Middle pressure hull of an underwater vehicle: 675 long, 230 outside, 2.0 MPa, sea water, 20 a year. Stations run from the front end, angles from the top.

- Both ends take a 38 long spigot: 213.9 diameter for 17.5, then 211.9 with two 3.53 O-rings. The front one follows a 218.8 x 3 collar.
- Front screws: M5 at 13; 0°, ±30°, 155°, 205°.
- Aft screws: M4 at 665; eight from 22.5°, plus 90°, 180°, 270°. A 14 lifting post stands there at 0°.
- The tail shell slides over the last 20, on 222.
- A vertical 104 liner crosses at 310, joined pressure-tight.
- Top: M14 x 1.5 transponder at 478; M3 cover screws at 440 and 512, and at 56, ±36°.
- Belly: M4 studs at 96, 136, 438, 478; M4 skid screws at 62, 170, 404, 512, 7° either side.

A stock 230 x 10 tube of 6061-T6 sees 2.0 x 115 / 10 = 23 MPa and can be welded to the liner. Round the openings the stress rises to about 70 MPa at the worst spot, and the weld's heat lowers the yield there to about 110: this is the hull's weakest place. A 45° bevel round each liner opening lets the weld fuse the whole wall. Because welding distorts the tube, every fit is turned afterwards.

Each mouth has a 214 land for the screws, then a 212 seal bore, with a sloping lead-in to both. The O-rings pass the land and its holes free, and are squeezed only in the bore.

Between stations 518 and 628 the bore opens to 222. That leaves 4 mm of wall at 58 MPa, against a yield near 276, and saves 1.1 kg.

Cover, skid and stud threads are blind and leave about 3 to 4 mm of wall. Only the transponder's thread breaks through, under a flat spot face for its seal. Two slots in the aft lip let levers open the joint.

The part in build123d (millimetres):

```python
"""Hull tube. The origin lies on the axis, 172 ahead of the front end, so a station is y - 172; y runs aft, x to port, z up."""

import math
from collections import namedtuple
from build123d import *

HULL_R = 115
HULL_Y = 172
TUNNEL_Y = 482
STERN_Y = 827
LAND_R = 107
LAND_L = 17.5
SEAL_R = 106
SPIGOT_L = 38
RING_BORE_R = 94
LEAD_IN = 3
LEAD_RISE = 1
SCREW_FROM_SEAM, SCREW_SUNK = 10, 0.3
JOINT_SCREW_ANGLES = [22.5 + 45 * k for k in range(8)]
PRY_W = 16
PRY_DEPTH = 3
LIP_PRY_ANGLES = (90, 270)
HULL_BORE_R = 105
RECESS_R, RECESS_RAMP, RECESS_Y = 111, 10, (690, 800)  # lightens the stern; elsewhere the 230 x 10 tube keeps its wall
COLLAR_R = 109.5
COLLAR_T = 3
RING_SEAM = HULL_Y + COLLAR_T
JOINT_RING_END = RING_SEAM + SPIGOT_L
RING_SCREW_ANGLES = (-30, 0, 30, 155, 205)  # under the hood and under the belly; they fit one way only, and so clock the ring
LIP_R, LIP_END = 111, STERN_Y + 20
BULKHEAD_Y = LIP_END - SPIGOT_L
KEY_CORNER = 3
WEIGHT_L = 90
WEIGHT_FLAT = 0.4
WEIGHT_Y = (288, 630)
WEIGHT_STUD_Y = (-20, 20)
WEIGHT_STUD_IN = 5
SKID_SCREW_Y = 54
SKID_SCREW_ANGLE = 7
BEACON_Y = 650
BEACON_SEAT_Z = 113.5
BLISTER_SCREW_Y = (612, 684)
LINER_R = 52
WELD_ROOT, BEVEL_W = 2, 10  # a 45 degree bevel round each opening lets the weld fuse the whole wall
POST_FOOT_R, POST_FOOT_Z = 9, LIP_R - 0.5  # the post's foot seats on the hull's lip, and the stern shell slides past it
POST_SHANK_D = 14
PITCH = {2: 0.4, 2.5: 0.45, 3: 0.5, 4: 0.7, 5: 0.8, 8: 1.25, 10: 1.5, 12: 1.75, 20: 2.5}
Y = Vector(0, 1, 0)
Z = Vector(0, 0, 1)
Turned = namedtuple("Turned", "outer inner grooves", defaults=((),))  # (radius, place[, chamfer]) along the axis; grooves: (root radius, start, width)
Drilled = namedtuple("Drilled", "at along d depth tap thread pitch sink ream", defaults=(0, 0, 0, 0, 0))
Notch = namedtuple("Notch", "rim way angle width depth")  # in the rim at that y; way: along y, into the metal


def radial(angle):
    return Vector(math.sin(math.radians(angle)), 0, math.cos(math.radians(angle)))


def round_hull(r, y, angle):
    return radial(angle) * r + Y * y


def round_z(r, angle, z=0.0):
    return Vector(r * math.cos(math.radians(angle)), r * math.sin(math.radians(angle)), z)


def facing(at, way):
    """A place whose z points that way."""
    return Plane(origin=at, z_dir=way).location


def plain(at, along, d, depth, sink=0):
    return Drilled(Vector(at), Vector(along), d, depth, sink=sink)


def tapped(at, along, m, thread, pitch=0, through=False):
    """A blind hole is drilled 1.5 pitches and a little past its thread."""
    pitch = pitch or PITCH[m]
    return Drilled(Vector(at), Vector(along), round(m - pitch + 0.01, 1), thread if through else round(thread + 1.5 * pitch + 0.1, 1), m, thread, pitch)


def rod(at, along, r, length):
    return Solid.make_cylinder(r, length, Plane(origin=at, z_dir=along))


def drill(holes):
    """Takes these holes out of the piece that is being built. Each starts 0.5 clear of its face."""
    bores = [rod(h.at - h.along * 0.5, h.along, (h.ream or h.d) / 2, h.depth + 0.5) for h in holes]
    threads = [rod(h.at - h.along * 0.5, h.along, h.tap / 2, h.thread + 0.5) for h in holes if h.tap]
    sinks = [facing(h.at - h.along * 0.5, h.along) * Rot(0, 0, 30) * Solid.make_cone(h.sink / 2 + 0.5, 0.5, h.sink / 2) for h in holes if h.sink]
    for cuts in filter(None, (bores, threads, sinks)):
        add(cuts, mode=Mode.SUBTRACT)


def outline(points, plane=Plane.XY):
    """A face through (u, v) or (u, v, corner radius)."""
    face = Face(Wire.make_polygon([p[:2] for p in points]))
    for u, v, *radius in points:
        if radius:
            face = face.fillet_2d(radius[0], [face.vertices().sort_by_distance((u, v, 0))[0]])
    return plane * face


def rectangle(u0, u1, v0, v1, radius=0):
    return [(u, v, radius) if radius else (u, v) for u, v in ((u0, v0), (u1, v0), (u1, v1), (u0, v1))]


def contour(profile):
    """The outer and the inner line of a turned piece, with their chamfers."""
    ring = [*profile.outer, *reversed(profile.inner)]
    corners = []
    for before, p, after in zip(ring[-1:] + ring, ring, ring[1:] + ring):
        cut = [tuple(a + (b - a) * p[2] / math.dist(p[:2], q[:2]) for a, b in zip(p[:2], q)) for q in (before, after)] if len(p) > 2 else [p]
        corners.append(cut)
    count = len(profile.outer)
    return sum(corners[:count], []), sum(corners[count:], [])[::-1]


def turn(profile, axis=Axis.Z):
    """Revolves a profile into the piece that is being built, and cuts its grooves."""
    plane = Plane.XZ if axis == Axis.Z else Plane.XY
    outer, inner = contour(profile)
    revolve(outline(outer + inner[::-1], plane), axis=axis)
    for root, start, width in profile.grooves:
        revolve(outline(rectangle(root, root + 10, start, start + width), plane), axis=axis, mode=Mode.SUBTRACT)


def dip(r, to, start, end, ramp):
    """The corners of a shallow recess from radius r to another, with sloping ends."""
    return [(r, start), (to, start + ramp), (to, end - ramp), (r, end)]


def notch_outline(n, height, more=0):
    """A notch's outline at that height over the hull's axis, that much larger all round."""
    edge = rectangle(-n.width / 2 - more, n.width / 2 + more, *sorted((n.rim - (8 + more) * n.way, n.rim + (n.depth + more) * n.way)), KEY_CORNER + more)
    return Rot(0, n.angle, 0) * outline(edge, Plane.XY.offset(height))


def cut_notches(notches):
    for n in notches:
        extrude(notch_outline(n, RING_BORE_R - 4), 25, dir=radial(n.angle), mode=Mode.SUBTRACT)


def joint_holes(y, angles, r, m=5):
    """Countersunk clearance holes in a lip of outside radius r."""
    return [plain(round_hull(r, y, a), -radial(a), m + 0.5, r - LAND_R + 1, sink=round(2.24 * m + 2 * SCREW_SUNK, 2)) for a in angles]


def mouth(seam, way):
    """The corners of the bore that takes a spigot, with an 18 degree lead-in to the land and another to the seal bore."""
    steps = ((LAND_R + LEAD_RISE, 0), (LAND_R, LEAD_IN), (LAND_R, LAND_L), (SEAL_R, LAND_L + LEAD_IN))
    return [(r, seam + way * depth) for r, depth in steps][::way]


def pry_slots(rim, way, angles):
    return [Notch(rim, way, a, PRY_W, PRY_DEPTH) for a in angles]


RING_SCREW_Y = RING_SEAM + SCREW_FROM_SEAM
HULL_HOOD_HOLES = [tapped(round_hull(HULL_R, 228, a), -radial(a), 3, 5.3) for a in (36, -36)]
HULL_BLISTER_HOLES = [tapped((0, y, HULL_R), -Z, 3, 5.3) for y in BLISTER_SCREW_Y]
HULL_RECESS = dip(HULL_BORE_R, RECESS_R, *RECESS_Y, RECESS_RAMP)
HULL = Turned(
    [(HULL_R, HULL_Y, 1), (HULL_R, STERN_Y, 0.5), (LIP_R, STERN_Y), (LIP_R, LIP_END, 0.8)],
    [(COLLAR_R, HULL_Y, 0.5), (COLLAR_R, RING_SEAM), *mouth(RING_SEAM, 1), (SEAL_R, JOINT_RING_END + 1), (HULL_BORE_R, JOINT_RING_END + 3), *HULL_RECESS,
     (HULL_BORE_R, BULKHEAD_Y - 6), (SEAL_R, BULKHEAD_Y - 4), *mouth(LIP_END, -1)])
STERN_SCREW_Y = STERN_Y + SCREW_FROM_SEAM
HULL_RING_HOLES = joint_holes(RING_SCREW_Y, RING_SCREW_ANGLES, HULL_R)
LIP_HOLES = [plain(round_hull(LIP_R, STERN_SCREW_Y, a), -radial(a), 4.5, 5) for a in JOINT_SCREW_ANGLES]
LIP_POST_HOLE = plain((0, STERN_SCREW_Y, POST_FOOT_Z), -Z, POST_SHANK_D + 0.25, 5, sink=POST_SHANK_D + 1.2)
LIP_SCREW_ANGLES = [90, 180, 270]  # these keep the bulkhead in while the stern is off
LIP_SUNK_HOLES = joint_holes(STERN_SCREW_Y, LIP_SCREW_ANGLES, LIP_R, 4)
BEACON_PORT = (28, tapped((0, BEACON_Y, BEACON_SEAT_Z), -Z, 14, 9.5, 1.5, True))
HULL_SPOT_FACES = [(BEACON_PORT[0], BEACON_PORT[1].at), (2 * POST_FOOT_R + 0.6, LIP_POST_HOLE.at)]
LIP_NOTCHES = pry_slots(LIP_END, -1, LIP_PRY_ANGLES)
WEIGHT_Z = WEIGHT_FLAT - HULL_R
WEIGHT_HOLES = [tapped((0, y + u, WEIGHT_Z), Z, 4, WEIGHT_STUD_IN + 0.5) for y in WEIGHT_Y for u in WEIGHT_STUD_Y]
WEIGHT_FLAT_L, WEIGHT_FLAT_W = WEIGHT_L + 14, 20
LINER_HOLE_R = LINER_R + 0.15


def skid_holes(y):
    return [tapped(round_hull(HULL_R, y + k * SKID_SCREW_Y, a), -radial(a), 4, 5.6) for k in (1, -1) for a in (180 - SKID_SCREW_ANGLE, 180 + SKID_SCREW_ANGLE)]


HULL_SKID_HOLES = [h for y in WEIGHT_Y for h in skid_holes(y)]
HULL_HOLES = [BEACON_PORT[1], LIP_POST_HOLE, *LIP_HOLES, *LIP_SUNK_HOLES, *HULL_RING_HOLES, *HULL_HOOD_HOLES, *HULL_BLISTER_HOLES, *WEIGHT_HOLES, *HULL_SKID_HOLES]


def bevel_foot(angle):
    """The bevel's lower edge follows the opening's saddle, 1 inside it and 1 under the root face's top."""
    at = round_z(LINER_HOLE_R - 1, angle)
    return at + Z * (math.sqrt((HULL_BORE_R + WELD_ROOT) ** 2 - round_z(LINER_HOLE_R, angle).X ** 2) - 1)


def funnel(foot, width):
    """A funnel that rises from such an edge at 45 degrees, along its steepest lines."""
    feet, lips = [], []
    for a in range(0, 360, 10):
        rise = (foot(a + 1).Z - foot(a - 1).Z) / (math.radians(2) * foot(0).X)
        feet.append(foot(a))
        lips.append(feet[-1] + round_z(width, a + math.degrees(math.asin(rise)), width))
    loops = [[(p.X, p.Y, foot(0).Z - 2) for p in feet], feet, lips, [(p.X, p.Y, HULL_R + 10) for p in lips]]
    return Solid.make_loft([Wire([Edge.make_spline([Vector(p) for p in loop], periodic=True, parameters=list(range(37)))]) for loop in loops], ruled=True)


def weld_groove():
    return funnel(bevel_foot, BEVEL_W)


with BuildPart() as hull:
    turn(HULL, Axis.Y)
    add(rod((0, TUNNEL_Y, -HULL_R - 1), Z, LINER_HOLE_R, 2 * HULL_R + 2), mode=Mode.SUBTRACT)
    for a in (0, 180):
        add(Pos(0, TUNNEL_Y, 0) * Rot(0, a, 0) * weld_groove(), mode=Mode.SUBTRACT)
    add([rod(at, Z, d / 2, 5) for d, at in HULL_SPOT_FACES], mode=Mode.SUBTRACT)
    with BuildSketch(Plane.XY.offset(WEIGHT_Z)):
        with Locations(*((0, y) for y in WEIGHT_Y)):
            SlotOverall(WEIGHT_FLAT_L, WEIGHT_FLAT_W, rotation=90)
    extrude(amount=-1, mode=Mode.SUBTRACT)
    cut_notches(LIP_NOTCHES)
    drill(HULL_HOLES)

result = hull.part
```
